We need the driven gear of a spur pair in a robot's wrist, 300 a year. It meshes with a 52-tooth wheel of module 2 and 20° pressure angle at 84 mm centres, and turns a 12 mm shaft with a 4 mm key, 12 mm long. Measure along the shaft from the outer face of its ball bearing: the gear sits against the inner ring at 0, a circlip holds it at 24 mm, and the wheel's teeth lie between 12 and 24 mm. The bearing's fixed ring begins at 23 mm diameter. Around it a fixed collar and its screw heads rise to 11 mm, out to 69 mm diameter. The gear runs in grease in a 73 mm bore, at up to 4,800 rpm with torque peaks of 6.5 N m both ways. Our shop can't grind gear teeth.

The centre distance settles the count: 2 × 84 / 2 − 52 = 32 teeth, 68 mm over the tips, which leaves 2.5 mm all round in the bore. The 12 mm face matches the wheel. Peak torque puts only 6.5 / 0.032 ≈ 200 N on the teeth, so speed matters more than strength: the pitch line runs at 16 m/s.

I take 16MnCr5, turned, broached for the key and hobbed, then case-hardened and superfinished. Only the 12 mm bore is ground afterwards, true to the teeth. With no tooth grinding to correct growth in the quench, 0.1 mm comes off the tooth thickness as backlash.

A hub 12 mm long carries the teeth over the collar, 1 mm clear of the screw heads. It is 19 mm across, so it bears on the turning ring and stays off the fixed one. Hub and teeth together fill the 24 mm up to the circlip.

The model, in FreeCAD:

```python
"""Cheek pinion."""

import FreeCAD as App
import Part
from FreeCAD import Vector
from math import acos, cos, degrees, pi, radians, sin, tan

LEAD = 0.6  # lead-in of seats
KEYWAY = {3: (1.8, 1.4), 4: (2.5, 1.8), 5: (3, 2.3), 6: (3.5, 2.8), 8: (4, 3.3)}  # DIN 6885: depth in shaft and hub


def polar(r, angle):
    return Vector(r * cos(radians(angle)), r * sin(radians(angle)), 0)


WRIST_MODULE = 2
BACKLASH = 0.1
CHEEK_TEETH, CHEEK_GEAR_WIDTH, CHEEK_HUB = (52, 32), 12, 12
B6001 = (12, 28, 8)
CHEEK_KEY = (4, 12)


def turned(profile):
    """A (radius, height) profile revolved about the z axis."""
    points = [Vector(r, 0, z) for r, z in profile]
    face = Part.Face(Part.makePolygon(points + points[:1]))
    return face.revolve(Vector(0, 0, 0), Vector(0, 0, 1), 360)


def half_tooth(module, count, r, backlash=BACKLASH):
    """Half the angle of a 20 degree involute tooth at radius r."""
    pitch_r = module * count / 2
    base_r = pitch_r * cos(radians(20))
    roll, pitch_roll = acos(min(base_r / r, 1)), radians(20)
    return degrees((pi * module / 2 - backlash) / 2 / pitch_r + tan(pitch_roll) - pitch_roll - tan(roll) + roll)


def gear_outline(module, count):
    tip, root = module * (count / 2 + 1), module * (count / 2 - 1.25)
    foot = max(root, module * count / 2 * cos(radians(20)))
    flank = [(r, half_tooth(module, count, r)) for r in (foot, (foot + tip) / 2, tip)]
    foot_angle = flank[0][1]
    edges = []
    for k in range(count):
        middle = 360 * k / count
        rising = [polar(r, middle - angle) for r, angle in flank]
        falling = [polar(r, middle + angle) for r, angle in reversed(flank)]
        root_start = polar(root, middle - foot_angle)
        root_end = polar(root, middle + foot_angle)
        next_root = polar(root, 360 * (k + 1) / count - foot_angle)
        if foot > root:
            edges.append(Part.LineSegment(root_start, rising[0]).toShape())
        edges.append(Part.Arc(*rising).toShape())
        edges.append(Part.LineSegment(rising[-1], falling[0]).toShape())
        edges.append(Part.Arc(*falling).toShape())
        if foot > root:
            edges.append(Part.LineSegment(falling[-1], root_end).toShape())
        edges.append(Part.LineSegment(root_end, next_root).toShape())
    return Part.Face(Part.Wire(edges))


count = CHEEK_TEETH[1]
end = CHEEK_HUB + CHEEK_GEAR_WIDTH

# Toothed rim on its hub
gear = gear_outline(WRIST_MODULE, count).extrude(Vector(0, 0, CHEEK_GEAR_WIDTH))
gear.translate(Vector(0, 0, CHEEK_HUB))
hub_r = 19 / 2
hub = turned([(0, 0), (hub_r - LEAD, 0), (hub_r, LEAD), (hub_r, CHEEK_HUB), (0, CHEEK_HUB)])
body = gear.fuse(hub).removeSplitter()

# Bore, chamfered at both ends
bore_r = B6001[0] / 2
bore = turned([(0, 0), (bore_r + 0.3, 0), (bore_r, 0.3), (bore_r, end - 0.3), (bore_r + 0.3, end), (0, end)])

# Keyway
width = CHEEK_KEY[0]
top = bore_r + KEYWAY[width][1]
keyway = Part.makeBox(top, width, end + 2, Vector(0, -width / 2, -1))

result = body.cut(bore).cut(keyway).removeSplitter()
Part.show(result)
```
